In a small desk robot, a soft lithium cell stands on its long edge in a closed bay. A pad under it and another over it stop it rattling.

- Cell: 40 x 10 mm in plan, 25 mm tall, 20 g. Its long edges are rounded at 1.5 mm.
- Bay: 41.6 x 11.6 mm in plan with 1 mm corner radii, and 27 mm from its floor to the lid. At one long side the floor is open over the steel head of a caster screw, which lies 0.6 mm below it.
- The lower pad must hold the cell to the bay's floor. The upper one stays on the cell when the lid is lifted.
- Nothing hard or sharp may press on the pouch.
- The owner fits the pads by hand.
- Two per robot, 200 a year, indoors.

The bay is 27 mm high and the cell 25 mm, so two equal pads get 1 mm each. Foam tape with adhesive on both sides does the whole job: it cushions the pouch and sticks the cell down without a bracket or a screw of its own. The caster screw's head lies 1.6 mm below the pouch, and would still be 0.6 mm clear if the foam were squashed to nothing. The upper pad keeps its liner on the lid side, so the lid lifts free.

Each pad is a 36 x 8 mm rectangle cut from sheet. That covers the 7 mm flat between the cell's rounded edges, and leaves 2.8 mm at each end of the bay and 1.8 mm at each side, so a pad placed a little askew by hand still lies flat. The corners are rounded at 1 mm. Both pads are the same, so the kit needs one shape.

CAD program (CadQuery, mm):

```python
"""Cell pad."""

import cadquery as cq

PAD = (36, 8, 1)
PAD_R = 1

result = (
    cq.Workplane("XY")
    .box(*PAD, centered=(True, True, False))
    .edges("|Z")
    .fillet(PAD_R)
)
```
